Batteries and other equipment hang from carbon tubes in the middle of a cargo drone. A cradle lies against one side of the tube; your piece closes the clamp from the other side.

From the tube's axis: the tube is 32 mm outside and 20 mm inside. The cradle has two M6 threads, 27 mm to either side. Its face stops 0.5 mm short of the tube's mid-plane. The socket screws have 10 mm heads and are tightened to 5 N·m.

Where a battery hangs, two clamps share its 14 kg, at up to 2 g. The grip must not slip or crush the tube, and the clamp must come off with a hex key. Expect rain and vibration. Quantity: 420 a year.

The hung load is only 14 × 19.6 / 2 = 137 N a clamp. The screws load the strap far more: 5 N·m pulls an M6 with about 4.2 kN.

It is a half ring with two ears, milled to its outline from 7075 and drilled in a jig. The ring's wall is 4 mm and the ears are 6 mm thick. Just inside the screw head an ear bends with 4200 N × 5 mm over 120 mm³, about 175 MPa, against 503 MPa at yield.

The strap is 20 mm long, so the two screws press the tube with 8400 / (32 × 20) = 13 MPa. Its ears also stop 0.5 mm short of the mid-plane, which leaves a gap of 1 mm to the cradle, so the screws pull on the tube and not on a closed joint.

Root fillets of 4.5 mm end where the screw heads begin. The thinner ring leans on the tube; a tightening test must confirm it.

The model, in CadQuery:

```python
"""Beam strap."""

import math
import cadquery as cq

BEAM_D = 32
BEAM_CLAMP = dict(bore=BEAM_D, wall=4, pitch=54, width=68, length=20, hole=6.6)
STRAP_EAR, STRAP_GAP, STRAP_ROOT_R = 6, 1, 4.5

clamp = BEAM_CLAMP
outer = clamp["bore"] / 2 + clamp["wall"]

half = (
    cq.Workplane("XY")
    .cylinder(clamp["length"], outer)
    .union(cq.Workplane("XY").box(clamp["width"], 2 * STRAP_EAR + STRAP_GAP, clamp["length"]))
    .cut(
        cq.Workplane("XY", origin=(0, STRAP_GAP / 2 - outer, 0))
        .box(2 * clamp["width"], 2 * outer, 2 * clamp["length"])
    )
)
half = (
    half.edges("|Z")
    .filter(lambda e: abs(math.hypot(e.Center().x, e.Center().y) - outer) < 0.01)
    .fillet(STRAP_ROOT_R)
)
half = half.cut(cq.Workplane("XY").cylinder(2 * clamp["length"], clamp["bore"] / 2))
half = half.faces("<X or >X").edges("|Z").chamfer(0.8)

holes = (
    cq.Workplane("XZ")
    .pushPoints([(-clamp["pitch"] / 2, 0), (clamp["pitch"] / 2, 0)])
    .circle(clamp["hole"] / 2)
    .extrude(-40)
)

result = half.cut(holes)
```
